A laser scanner looks out through a long slot in the front shell of our robot. Behind the slot, one piece on each side should close off the inside against dust and view.

Datum is the robot's turning centre, at the slot's mid-height. The shell is 3 mm ABS, curved about the datum with an inside radius of 469 mm. The slot is 638 mm wide and 32 mm high, the same above and below its middle. The scanner's axis is 435 mm ahead of the datum. With its bracket it fills 34 mm either side of the centre line.

The scanner must see at least 190°, so a little behind straight sideways on each side, and nothing may enter that view. There is no load beyond a careless finger. The piece is fixed for life. 600 a year.

The liner is a shallow trough: floor, ceiling, back and outer end, open toward the slot and toward the scanner. It starts 35 mm from the centre line, just clear of the bracket.

The view shapes the back. It curves with a 640 mm radius about a point 215 mm behind the datum, so it is 650 mm from the scanner. The last free ray then points acos(640/650) = 10° behind sideways, which gives 200° in all. The trough is about 44 mm deep beside the scanner and runs out to 4 mm at the slot's end.

Such a curved trough is awkward to fold, and 600 a year pay for a small mould. It is ABS, like the shell, so it bonds well along its front edges. The walls are 2.5 mm. Floor and ceiling open by 2° toward the front, so the core draws out that way.

Top and bottom are alike, so one moulding, turned over, serves the other side.

The part in FreeCAD (millimetres):

```python
"""Slot liner."""

import math
import FreeCAD as App
import Part
from FreeCAD import Vector

BOW_R = 475
SHELL_R = 472
SHELL_T = 3
SLOT_H = 32
SLOT_HALF_W = 319
LINER_Y, LINER_R, LINER_T, LINER_GAP = 425, 640, 2.5, 35


def liner_body(wall):
    """One half of the lidar's slot, grown by a wall. Floor and ceiling open by 2 degrees toward the front."""
    r, half = SHELL_R - SHELL_T + (0 if wall else 2), SLOT_H / 2 + wall
    back = half - 80 * math.tan(math.radians(2))
    profile = Part.Face(Part.makePolygon([
        Vector(r - 80, 0, -back),
        Vector(r, 0, -half),
        Vector(r, 0, half),
        Vector(r - 80, 0, back),
        Vector(r - 80, 0, -back),
    ]))
    ring = profile.revolve(Vector(0, 0, 0), Vector(0, 0, 1), 360)

    outline = Part.Face(Part.makePolygon([
        Vector(LINER_GAP, -BOW_R - 5, -SLOT_H),
        Vector(SLOT_HALF_W + wall + 3, -BOW_R - 5, -SLOT_H),
        Vector(SLOT_HALF_W + wall, -330, -SLOT_H),
        Vector(LINER_GAP, -330, -SLOT_H),
        Vector(LINER_GAP, -BOW_R - 5, -SLOT_H),
    ]))
    block = outline.extrude(Vector(0, 0, 2 * SLOT_H))
    block = block.cut(Part.makeCylinder(LINER_R - wall, 2 * SLOT_H, Vector(0, LINER_R - LINER_Y, -SLOT_H)))
    body = ring.common(block)

    # long edges of the rear wall, along the floor and the ceiling
    cylinders = [f for f in body.Faces if isinstance(f.Surface, Part.Cylinder)]
    rear = max(cylinders, key=lambda f: f.CenterOfMass.y)
    edges = sorted(rear.Edges, key=lambda e: e.Length)[-2:]
    return body.makeFillet(1.2 + wall, edges)


result = liner_body(LINER_T).cut(liner_body(0))
Part.show(result)
```
